Each side of our teaching car needs a distance sensor that looks straight out, protected from chair legs. This part holds it under the deck.

Datum: midway between the sensor's two cans, on their front plane, 28 mm above the floor. The deck's underside is 18 mm higher, with two 3.4 mm holes 26 mm apart, 5.5 mm inboard of the front plane. The rear tyre begins 31.5 mm behind the datum. Keep 10 mm free above the floor.

The sensor is a board of 45 x 20 x 1.6 mm. Its cans are 16 mm across, 12 high and 26 apart, and must end level with the outside. Pins and a small plug board stand on the back, so the sensor goes in from there and its cable leaves there.

Quantity: 600 a year, used indoors.

A box open at the back answers most of this: the sensor slides in from behind and its plug board stays free. It is printed in PETG, face down, so the visible side comes out smooth and nothing needs support.

The face is 3 mm thick, with two 16.4 mm holes for the cans. Ribs at both ends stop the board 12 mm behind the front, so the cans end flush and a passing chair leg can't catch them. The ribs don't keep the sensor from sliding back out, and the cans have 0.4 mm of play, so they are glued into their holes. The side and bottom walls are 2 mm. The top is 7 mm, because it takes the heat-set inserts for the deck's screws and room for their tips.

Outside it measures 51 x 32 mm and 14.5 deep. That leaves 14 mm to the floor and more than 5 mm to the rear tyre. The lower corners have a 6 mm radius.

The part in CadQuery (millimetres):

```python
"""Side housing. Origin in the face, between the cans; z points out of the car, y up."""

import cadquery as cq

SIDES = (-1, 1)
M3_HOLE = 3.4
INSERT_D, INSERT_L = 4, 4  # M3 heat-set insert
INSERT_ROOM = 7.5  # depth for the screw's tip
LEAD_IN = 0.4
PLATE_T, DECK = 3, 49
BELLY = DECK - PLATE_T
SONAR_L = 45
CAN_D = 16
CAN_H = 12
CAN_PITCH = 26
CAN_BORE = CAN_D + 0.4
SIDE_SONAR_Z = 28
HOUSING_L, HOUSING_H, HOUSING_R = 51, 32, 6
HOUSING_DEEP, HOUSING_WALL, HOUSING_FACE, HOUSING_ROOF = 14.5, 2, 3, 7
HOUSING_SCREW_IN = 5.5


def insert_pocket(d=INSERT_D, length=INSERT_L, tip=M3_HOLE, room=INSERT_ROOM):
    """The seat of a heat-set insert below y = 0, with its lead-in and room for the screw's tip."""
    return (
        cq.Workplane("XY")
        .polyline([
            (0, 0),
            (d / 2 + 0.3, 0),
            (d / 2, -0.3),
            (d / 2, -length),
            (tip / 2, -length),
            (tip / 2, -room),
            (0, -room),
        ])
        .close()
        .revolve(360, (0, 0, 0), (0, 1, 0))
    )


top = BELLY - SIDE_SONAR_Z
housing = (
    cq.Workplane("XY")
    .moveTo(0, top - HOUSING_H / 2)
    .rect(HOUSING_L, HOUSING_H)
    .extrude(-HOUSING_DEEP)
    .edges("|Z and <Y")
    .fillet(HOUSING_R)
    .faces(">Z")
    .edges()
    .chamfer(0.4)
)

room_h = HOUSING_H - HOUSING_ROOF - HOUSING_WALL
room = (
    cq.Workplane("XY", origin=(0, 0, -HOUSING_FACE))
    .moveTo(0, top - HOUSING_ROOF - room_h / 2)
    .rect(HOUSING_L - 2 * HOUSING_WALL, room_h)
    .extrude(-HOUSING_DEEP)
    .edges("|Z and <Y")
    .fillet(HOUSING_R - HOUSING_WALL)
)
# the sonar's board stops on these ribs
ribs = (
    cq.Workplane("XY", origin=(0, 0, -HOUSING_FACE))
    .rarray(SONAR_L + 1, 1, 2, 1)
    .rect(3, 8)
    .extrude(-(CAN_H - HOUSING_FACE))
)
bores = (
    cq.Workplane("XY")
    .rarray(CAN_PITCH, 1, 2, 1)
    .circle(CAN_BORE / 2)
    .extrude(-HOUSING_DEEP)
)
housing = housing.cut(room).union(ribs).cut(bores)

for s in SIDES:
    x = s * CAN_PITCH / 2
    lead_in = cq.Solid.makeCone(
        CAN_BORE / 2 + LEAD_IN, CAN_BORE / 2, LEAD_IN, pnt=cq.Vector(x, 0, -HOUSING_FACE)
    )
    pocket = insert_pocket(room=HOUSING_ROOF + 0.5).translate((x, top, -HOUSING_SCREW_IN))
    housing = housing.cut(cq.Workplane(obj=lead_in)).cut(pocket)

result = housing
```
